Three neodymium magnets, 3 mm across, in the underside of a small plastic flap need something to pull on, with about 6 N in all, and the flap needs a firm landing 1.5 mm above the holder that it closes on. From the flap's left edge and the holder's front edge, the magnets sit 3.1, 7.5 and 11.9 mm along and 2.4 mm back; a scale plate begins 14.6 mm along, and a fibre's bed 5.1 mm back. The tool is handled with bare fingers, and 20,000 plates are wanted a year.

The plate must be magnetic and must not rust from fingers, which points to ferritic stainless steel, grade 430. An austenitic grade would hardly be attracted.

Strip 1.5 mm thick gives the landing height directly, so nothing is machined. It is blanked and then blackened.

The outline is 14.5 × 4 mm. That covers all three magnets, with at least 1.1 mm beyond them at the ends, stops 0.1 mm short of the scale plate, and leaves 1.1 mm to the fibre's bed. The corners are rounded to 0.8 mm, which suits the blanking die and the fingers. The plate is glued down, since the flap's pull on it is only about 6 N.

The model, in CadQuery:

```python
"""Catch plate. The flap's left edge is at x = 8.3 and the holder's front edge at y = 15.4; z runs up from the holder's top."""

import cadquery as cq


def span(middle, size):
    return middle - size / 2, middle + size / 2


FIBRE_Y = 23
HOLDER_Y = span(FIBRE_Y, 15.2)
HOLDER_TOP = 32.5
FLAP_MID = 15.8
FLAP_W = 15
FLAP_X = span(FLAP_MID, FLAP_W)
FLAP_UNDER = 34
CATCH_X, CATCH_Y = (FLAP_X[0], 22.8), (HOLDER_Y[0], 19.4)
CATCH_R = 0.8
CATCH_T = FLAP_UNDER - HOLDER_TOP

result = (
    cq.Workplane("XY", origin=(CATCH_X[0], CATCH_Y[0], 0))
    .box(CATCH_X[1] - CATCH_X[0], CATCH_Y[1] - CATCH_Y[0], CATCH_T, centered=False)
    .edges("|Z")
    .fillet(CATCH_R)
)
```
